Two gears, one above the other, run in an open-sided case on a robot's wrist. The case needs a lid that keeps grease in and slab dust out.

Coordinates are across and up, from the upper gear's axis:
- The joint face is 122 mm wide, widening to 127 mm at the foot, and runs from −164 to 60. Its upper corners are cut back from (±61, 18) to (±42, 60).
- M5 threads at (±36, 47), (±47, −48) and (±36, −143)
- The gear rooms are 104 mm across, centred at 0 and −96.
- The shafts end 2 mm short of the joint face.
- An M8 plug, 6 mm long, is wanted at (0, 22).
- The wrist hangs at the end of a 1.7 m forearm, so grams count.
- No load but knocks. 500 a year.

With the shafts only 2 mm below the joint, the inside must be flat, and nothing asks for shape outside. A flat plate does the job, sealed by a bead of flange sealant.

It is laser-cut from 6 mm 6061 aluminium, then drilled and tapped. Six millimetres gives the M8 plug its full length of thread, and keeps the plate stiff between screws that stand about 95 mm apart along the sides. In aluminium it weighs about 0.4 kg; steel of the same thickness would be 1.2 kg, out at the wrist.

Round the top and down the sides the outline follows the case to about 1 mm. At the foot the lid stops 6 mm short of the case's lower edge and up to 2.5 mm short of its sides, which still leaves 10 mm to seal on below the lower gear room. So hardly any edge of the lid stands proud to be caught. Lower and top corners are rounded to 10 mm and the upper flanks to 60 mm. The six screws have plain 5.5 mm holes, and their heads lie on the surface.

The model, in build123d:

```python
"""Side cover."""

import math
from build123d import *

PITCH = {3: 0.5, 4: 0.7, 5: 0.8, 6: 1, 8: 1.25, 10: 1.5, 12: 1.75, 16: 2, 20: 2.5}
CLEARANCE = {3: 3.4, 4: 4.5, 5: 5.5, 6: 6.6, 8: 9, 10: 11, 12: 13.5, 16: 17.5, 20: 22}
HEAD = {3: 5.5, 4: 7, 5: 8.5, 6: 10, 8: 13, 10: 16, 12: 18, 16: 24, 20: 30}
WRIST_MODULE = 2
SIDE_TEETH = 48
WRIST_HALF = 130
CASE_W = 122
CASE_OUT = -124
HEAD_BOTTOM = -160
SIDE_CENTRES = WRIST_MODULE * SIDE_TEETH
AXIS = {"X": Vector(1, 0, 0), "Y": Vector(0, 1, 0), "Z": Vector(0, 0, 1)}
CUT, MID = Mode.SUBTRACT, (0, 0)


def sign(way):
    return -1 if way[0] == "-" else 1


def point(axis, spot, level):
    u, v = spot
    return Vector({"X": (level, u, v), "Y": (u, level, v), "Z": (u, v, level)}[axis[-1]])


def across(axis, level):
    return {"X": Plane.YZ.offset(level), "Y": Plane.XZ.offset(-level), "Z": Plane.XY.offset(level)}[axis]


def facing(way, level, spot=MID):
    """A place whose z points that way."""
    return Plane(point(way, spot, level), AXIS["Y" if way[-1] == "X" else "X"], AXIS[way[-1]] * sign(way)).location


def four(u, v, centre=MID):
    return [(centre[0] + a * u, centre[1] + b * v) for a, b in ((1, 1), (-1, 1), (-1, -1), (1, -1))]


def rounded(corners, radius):
    """The circles that round an anticlockwise polygon; a corner may name its own radius."""
    circles = []
    for before, corner, after in zip(corners[-1:] + corners[:-1], corners, corners[1:] + corners[:1]):
        r, p = corner[2] if len(corner) > 2 else radius, Vector(corner[:2])
        a, b = (Vector(before[:2]) - p).normalized(), (Vector(after[:2]) - p).normalized()
        centre = p + (a + b).normalized() * (r / math.sin(math.radians(a.get_angle(b)) / 2))
        circles.append((centre.X, centre.Y, math.copysign(r, b.cross(a).Z)))
    return circles


def belt(circles, inset=0):
    """The face within tangents round circles (u, v, radius), anticlockwise; a negative radius is a hollow corner."""
    circles = [(Vector(u, v), r - inset) for u, v, r in circles]
    normals = [math.atan2((b - a).Y, (b - a).X) - math.acos((r - s) / (b - a).length) for (a, r), (b, s) in zip(circles, circles[1:] + circles[:1])]
    edges = []
    for k, (centre, r) in enumerate(circles):
        start, end = (Vector(math.cos(a), math.sin(a)) for a in (normals[k - 1], normals[k]))
        onward, s = circles[(k + 1) % len(circles)]
        edges.append(Edge.make_tangent_arc(centre + start * r, Vector(-start.Y, start.X), centre + end * r))
        edges.append(Edge.make_line(centre + end * r, onward + end * s))
    return Face(Wire(edges))


def sharp(corners):
    return Face(Wire.make_polygon([Vector(c) for c in corners]))


def prism(axis, outline, start, end, mode=Mode.ADD):
    face = outline if isinstance(outline, Face) else belt(outline)
    add(Solid.extrude(across(axis, start) * face, AXIS[axis] * (end - start)), clean=mode == Mode.ADD, mode=mode)


class Screws:
    """Screws of one size whose heads bear at a level and face one way; grip is what they pass before their thread."""

    def __init__(self, size, length, grip, way="+Z", level=0, spots=()):
        self.size, self.length, self.grip = size, length, grip
        self.places = [facing(way, level, s) for s in spots]

    def on(self, *places):
        moved = Screws(self.size, self.length, self.grip)
        moved.places = [p * q for p in places for q in self.places]
        return moved

    def where(self, test):
        some = Screws(self.size, self.length, self.grip)
        some.places = [p for p in self.places if test(p.position)]
        return some

    def threads(self):
        return [{"male": False, "d": self.size, "pitch": PITCH[self.size], "from": (p * Pos(0, 0, -self.grip)).position,
                 "to": (p * Pos(0, 0, -self.length - 2 * PITCH[self.size])).position} for p in self.places]


def holes(places, d, top, depth):
    add([Solid.make_cylinder(d / 2, depth, Plane(p * Pos(0, 0, top - depth))) for p in places], clean=False, mode=CUT)


def clear(screws, sunk=0):
    """Clearance holes, with counterbores so deep."""
    holes(screws.places, CLEARANCE[screws.size], 0, screws.grip)
    if sunk:
        holes(screws.places, math.ceil(HEAD[screws.size] + 1.2), sunk, sunk)


def tap(*patterns):
    """Threads two pitches past the screw's tip, and the tap drill three pitches further."""
    tools = []
    for screws in patterns:
        r, pitch = screws.size / 2, PITCH[screws.size]
        end, floor = -screws.length - 2 * pitch, -screws.length - 5 * pitch
        profile = [(0, -screws.grip), (r, -screws.grip), (r, end), (r - pitch / 2, end), (r - pitch / 2, floor), (0, floor)]
        hole = Solid.revolve(sharp([(x, 0, z) for x, z in profile]), 360, Axis.Z)
        tools += [p * hole for p in screws.places]
    add(tools, clean=False, mode=CUT)


SIDE_COVER_SCREWS = Screws(5, 16, 6, "-Y", -WRIST_HALF, four(36, 95, (0, -SIDE_CENTRES / 2)) + [(s * 47, -SIDE_CENTRES / 2) for s in (1, -1)])
SIDE_PLUG = Screws(8, 6, 0, "-Y", -WRIST_HALF, [(0, 22)])
CASE_OUTLINE = rounded([(-CASE_W / 2, HEAD_BOTTOM + 2), (CASE_W / 2, HEAD_BOTTOM + 2), (CASE_W / 2, 18, 60), (42, 60), (-42, 60), (-CASE_W / 2, 18, 60)], 10)

with BuildPart() as part:
    prism("Y", CASE_OUTLINE, -WRIST_HALF, CASE_OUT)
    clear(SIDE_COVER_SCREWS)
    tap(SIDE_PLUG)

result = part.part
```
